Three short cross shafts carry drive between the greased gear rooms of a robot's wrist and belts that must stay dry. Each shaft runs in a holder of this kind, 900 a year. Datum is the wrist's flat side. The casting offers a 45 mm bore, and round its mouth a recess 73 mm across and 5 mm deep. The shaft has 12 mm seats for two 6001 bearings (28 × 8 mm) and a 15 mm race for a seal 24 mm outside and 7 mm wide; its gear needs the inner bearing to start 48 mm in. The belt pulley turns 1 mm outside the datum. Torque reaches 6 N m at about 4,100 rpm. At one place the holder's outside also carries a 45 mm bore bearing, 18 to 25 mm in, with about 2 kN.

Gear, bearings and seal should be assembled on the bench and go in as a unit, so the holder is a flanged sleeve, turned from C45. Steel also suits the place where its 45 mm outside serves as a journal.

One bearing sits at each end, with centres 39 mm apart, close to the gear and the belt whose pull they carry. Both seats have 0.01 mm of interference. The seal lies just outside the inner bearing, so that bearing stands on the greased side and the outer one on the dry side. Between them the bore narrows to 21 mm, which gives the outer bearing a shoulder.

A groove 3 mm wide, cut down to 42 mm, takes an O-ring that closes the gap to the casting.

The flange is 72 mm across and 5 mm thick, so it ends flush in its recess. Four M4 screws on a 59 mm circle are countersunk, because the pulley runs 1 mm in front of them.

The model, in CadQuery:

```python
"""Cartridge. Holds a cross shaft in two 6001 bearings, with a lip seal between them; one of the three holders also carries a 45 mm bore bearing on its outside."""

import cadquery as cq

BEARING_FIT = 0.01  # interference of a bearing's ring or of a hub: k5 to m5 on a shaft, N7 in a bore
SLIDE = 0.02  # play of a ground seat or a spigot in an H7 bore
LEAD_IN = 0.5
MOTOR_SEAL_DEPTH = 1.5
CARTRIDGE_D, CARTRIDGE_L, CARTRIDGE_FLANGE, CARTRIDGE_T, CARTRIDGE_PCD = 45, 48, 72, 5, 59
CARTRIDGE_SEAT = 9
BEARINGS = {6001: (12, 28, 8)}
SEALS = {15: (24, 7)}  # lip seals by shaft: outside, width

CARTRIDGE_BORE, CARTRIDGE_SEAL_Z = BEARINGS[6001][1] - BEARING_FIT, BEARINGS[6001][2] + SEALS[15][1] + 1 - CARTRIDGE_L
CARTRIDGE_GROOVE = (CARTRIDGE_D - 2 * MOTOR_SEAL_DEPTH, -12, -9)  # of its O-ring: diameter, from, to

body_r = (CARTRIDGE_D - SLIDE) / 2
flange_r = CARTRIDGE_FLANGE / 2
bore_r = CARTRIDGE_BORE / 2
seal_r = SEALS[15][0] / 2
neck_r = 21 / 2
bearing_z = BEARINGS[6001][2] - CARTRIDGE_L

# (radius, height) corners, up the outside and down the inside
profile = [
    (body_r - LEAD_IN, -CARTRIDGE_L),
    (body_r, -CARTRIDGE_L + LEAD_IN),
    (body_r, -CARTRIDGE_T),
    (flange_r - LEAD_IN, -CARTRIDGE_T),
    (flange_r, -CARTRIDGE_T + LEAD_IN),
    (flange_r, -LEAD_IN),
    (flange_r - LEAD_IN, 0),
    (bore_r + LEAD_IN, 0),
    (bore_r, -LEAD_IN),
    (bore_r, -CARTRIDGE_SEAT),
    (neck_r + LEAD_IN, -CARTRIDGE_SEAT),
    (neck_r, -CARTRIDGE_SEAT - LEAD_IN),
    (neck_r, CARTRIDGE_SEAL_Z + LEAD_IN),
    (neck_r + LEAD_IN, CARTRIDGE_SEAL_Z),
    (seal_r, CARTRIDGE_SEAL_Z),
    (seal_r, bearing_z + LEAD_IN),
    (seal_r + LEAD_IN, bearing_z),
    (bore_r, bearing_z),
    (bore_r, -CARTRIDGE_L + LEAD_IN),
    (bore_r + LEAD_IN, -CARTRIDGE_L),
]
cartridge = cq.Workplane("XZ").polyline(profile).close().revolve(360, (0, 0), (0, 1))

groove_d, z0, z1 = CARTRIDGE_GROOVE
groove = cq.Workplane("XY").workplane(offset=z0).circle(groove_d).circle(groove_d / 2).extrude(z1 - z0)
cartridge = cartridge.cut(groove)

# screws
cartridge = (
    cartridge.copyWorkplane(cq.Workplane("XY"))
    .polarArray(CARTRIDGE_PCD / 2, 45, 360, 4)
    .cskHole(4.5, 9, 90)
)

result = cartridge
```
